A robot finds its charging dock by two coded infrared beams, and steers by comparing what two receivers pick up. Each receiver must see out toward its own side. Stray room light, and light meant for the other one, must be kept off. Please design the piece that does this.

The receivers stand on a circuit board, 8 mm to each side of its centreline. A dark window lies parallel to the board, its near face 8.8 mm away. The window is 2 mm thick and glued to the inside of the box's wall, which has an opening 12 mm wide and 9 mm high for each receiver, on the receivers' line, and a 17 mm bar between the two, centred on the board's centreline. The board is 1.6 mm thick and has two 2.4 mm holes, on the receivers' line, 19 mm to each side of centre. It can be reached from the back before it is fitted.

There is no load beyond handling. 600 a year, indoors.

Two open cells with a solid wall between them answer the brief, together with the bar in the box's wall. The cells alone would let each receiver see as far across as to its own side. The bar reaches 8.5 mm from the centreline, 0.5 mm past the middle of each receiver, and hides most of the other side from it. Past the bar's edge each sees 55 degrees to its own side and 7 across, so that both still see a dock straight ahead. The hood's middle wall stops light that slants in through the other receiver's opening. The cells are centred on the receivers, 16 mm apart. At 13 by 8 mm each, they leave a 3 mm wall in the middle, thick enough to be opaque.

The hood is 8 mm deep, so it stops 0.8 mm short of the window. It shields nearly the whole path, and does not press on the pane when board and wall are a few tenths out.

The body is 46 by 12 mm, long enough to put solid ABS round a screw hole at each end, 19 mm from the centre. The holes are 1.7 mm pilots for 2.2 mm tapping screws, driven from the back of the board. A 6.5 mm screw bites 4.9 mm deep, so no inserts or nuts are needed.

It has one section from end to end, so it prints standing on the board face with no supports. Black ABS absorbs stray light, and 600 small pieces a year do not call for a mould.

The part in build123d (millimetres):

```python
"""Receiver hood. Two cells with a wall between them, which keep stray light off the receivers."""

from build123d import *

eye_y = 8
hood_w, hood_h, hood_cell, hood_screw_y, hood_len = 46, 12, (13, 8), 19, 8
hood_pilot = 1.7

with BuildPart() as hood:
    with BuildSketch():
        RectangleRounded(hood_w, hood_h, 2)
        with Locations((-eye_y, 0), (eye_y, 0)):
            RectangleRounded(*hood_cell, 1, mode=Mode.SUBTRACT)
        with Locations((-hood_screw_y, 0), (hood_screw_y, 0)):
            Circle(hood_pilot / 2, mode=Mode.SUBTRACT)
    extrude(amount=hood_len)

result = hood.part
```
